- The pivot for the latch that holds a breaker's charged closing spring.
- It stands square on a steel plate, 4 mm thick, in a reamed 10 mm hole. The plate's outer face is the datum.
- The latch is 10 mm thick with a 10 mm bore. It lies 16 to 26 mm above the datum and swings 10°.
- Load, square to the stud at the latch: the spring turns its crank with 7 N·m against the latch, 44.5 mm from the crank's axis. If the charging motor fails to stop, it adds up to 76 N·m. Together that is 83 / 0.0445 = 1,870 N.
- Nothing else stands on the plate within 20 mm of the stud's axis.
- The box around it sheds rain but can be damp inside.
- The latch must come off for repair. We build 600 a year.

The latch sits well out from a thin plate, so the load tips the stud with 1,870 × 0.021 = 39 N·m. A bare 10 mm spigot would put all of that into the edge of a hole in 4 mm sheet. I therefore give the stud a foot, 30 mm across and 5 mm thick, welded all round; the spigot is plug-welded behind. S355 welds well and matches the load.

Above the foot, a 16 mm body carries the latch at its height. The journal is 9.94 mm thick, for a running fit. At its shoulder, 5.2 mm from the latch's middle, bending is 1,870 × 5.2 / 96 = 101 MPa.

The latch has 0.2 mm of play at each side, between the shoulder and an E-clip in an 8 mm groove. The clip lets it come off without touching the welds. The whole stud is turned from drawn bar, and zinc plating protects it from damp.

CAD program (FreeCAD, mm):

```python
"""Latch stud."""

import FreeCAD as App
import Part
from FreeCAD import Vector

E_CLIP = {5: (11, 0.7), 8: (16, 1), 9: (18.5, 1.1)}  # DIN 6799 by groove: outside, thickness
PIN_D = 10
RUN = 0.06
END_PLAY = 0.2
PLATE_T = 4
FRONT_W = 96
FACE_W = FRONT_W + PLATE_T
DISC_W = 116
DISC_T = 10
STUD_D = 16
STUD_FOOT = (30, 5)


def half_section(points):
    """(radius, z) points of a round piece."""
    corners = [Vector(r, 0, z) for r, z in points]
    return Part.Face(Part.makePolygon(corners + corners[:1]))


def stepped(start, *steps, edge=0.5):
    """Half section of a turned piece: each step is (diameter, z where it ends); both ends are chamfered by edge."""
    points = []
    for d, end in steps:
        points += [(d / 2, points[-1][1] if points else start), (d / 2, end)]
    (r0, z0), (r1, z1) = points[0], points[-1]
    return half_section([(r0 - edge, z0), (r0, z0 + edge), *points[1:-1], (r1, z1 - edge), (r1 - edge, z1), (0, z1), (0, z0)])


def groove(d, z, wide):
    """Half section of a groove whose floor has the diameter d."""
    return half_section([(d / 2, z), (d, z), (d, z + wide), (d / 2, z + wide)])


def pivot_stud(height, thick, *foot):
    """Plug-welded in a plate; a lever of that thickness runs on it at that height, under an E-clip. A foot, welded all round, spreads the closing spring's load."""
    profile = stepped(-PLATE_T, (PIN_D - RUN, 0), *foot, (STUD_D, height - END_PLAY), (PIN_D - RUN, height + thick + 3))
    clip_groove = groove(8, height + thick + END_PLAY, E_CLIP[8][1] + 0.05)
    stud = profile.revolve(Vector(0, 0, 0), Vector(0, 0, 1), 360)
    return stud.cut(clip_groove.revolve(Vector(0, 0, 0), Vector(0, 0, 1), 360))


result = pivot_stud(DISC_W - FACE_W, DISC_T, STUD_FOOT)
Part.show(result)
```
